We need the nut that locks a folding drone arm. An M5 bolt swings sideways into an open slot in a flange, and the nut draws the joint shut. Datum: outer face of the flange, on the bolt's axis.

- The flange is 9 mm thick. Its slot is 7 mm wide, with a round seat of 9.2 mm through it on the bolt's axis.
- With the joint shut, the bolt ends 6.5 mm above the face.
- The bolt is stainless 304. A nylon patch on its thread keeps the nut from shaking loose.
- A round sleeve of 35.5 mm diameter runs parallel to the bolt, 24 mm from axis to axis. A lug stands across the way 26 mm above the face.
- Flight loads pull with 750 N; the nut must clamp with about 1,300 N.
- The bolt must not swing out until the nut is at least four turns loose.
- It is run by hand, outdoors, and the user carries a 2.5 mm hex key.
- 1,800 a year.

The sleeve beside the bolt leaves a radius of 6.25 mm, so the body is 12 mm in diameter. Fingers can run a nut of that size, but not tighten it to 1,300 N, which takes about 1.6 N m with the thread and shoulder greased. Two crossed 3 mm holes therefore take the user's hex key as a lever.

A 9 mm nose, 3.5 mm long, does the safeguarding. It sits in the round seat and can't pass the 7 mm slot. At 0.8 mm pitch it needs 4.4 turns to come clear.

The thread runs through the nose and 5 mm into the body, 8.5 mm in all. Above it the bore opens to 5.3 mm. The cross holes start 7 mm above the shoulder, just beyond the bolt's end, so the key passes freely.

It is turned from stainless 303, which cuts well and withstands wet use without a coating that the thread would wear off. The bolt is stainless too, so the thread and shoulder must be kept greased. Dry, at a friction of 0.3, 1.6 N m would clamp with only some 660 N, less than the flight loads, and the threads could seize.

The nut has no lock of its own, and the bolt's nylon patch wears each time the nut is run over it. The user must feel for its drag whenever an arm is locked, and the bolt must be replaced once the nut runs freely.

CAD program (build123d, mm):

```python
"""Thumb nut. z = 0 is its shoulder. Run up by hand until that meets the flange, then tightened with a 2.5 mm key through a cross hole: with thread and shoulder greased, 1.6 N m gives 1300 N, against 750 N at full thrust."""

from build123d import *

UP = (0, 0, 1)
DOWN = (0, 0, -1)
AFT = (1, 0, 0)
STARBOARD = (0, 1, 0)
BOTTOM_UP = (Align.CENTER, Align.CENTER, Align.MIN)
LEAD_IN = 0.5
THUMB_D = 12
THUMB_L = 11.5
THUMB_THREAD = 5
THUMB_RELIEF = 5.3
TOMMY_D = 3
TOMMY_Z = 8.5
NOSE_D = 9
NOSE_L = 3.5


def drill(spots, way, d, depth):
    with Locations(*[Plane(origin=spot, z_dir=way) for spot in spots]):
        Cylinder(d / 2, depth, align=BOTTOM_UP, mode=Mode.SUBTRACT)


def post(spot, way, d, length):
    with Locations(Plane(origin=spot, z_dir=way)):
        Cylinder(d / 2, length, align=BOTTOM_UP)


with BuildPart() as piece:
    Cylinder(THUMB_D / 2, THUMB_L, align=BOTTOM_UP)
    chamfer(piece.edges().filter_by(GeomType.CIRCLE), 0.4)
    post((0, 0, 0), DOWN, NOSE_D, NOSE_L)
    chamfer(piece.edges().sort_by(Axis.Z)[0], LEAD_IN)
    drill([(0, 0, THUMB_THREAD)], DOWN, 5, THUMB_THREAD + NOSE_L)
    drill([(0, 0, THUMB_THREAD)], UP, THUMB_RELIEF, THUMB_L)
    drill([(-THUMB_D, 0, TOMMY_Z)], AFT, TOMMY_D, 2 * THUMB_D)
    drill([(0, -THUMB_D, TOMMY_Z)], STARBOARD, TOMMY_D, 2 * THUMB_D)

result = piece.part
```
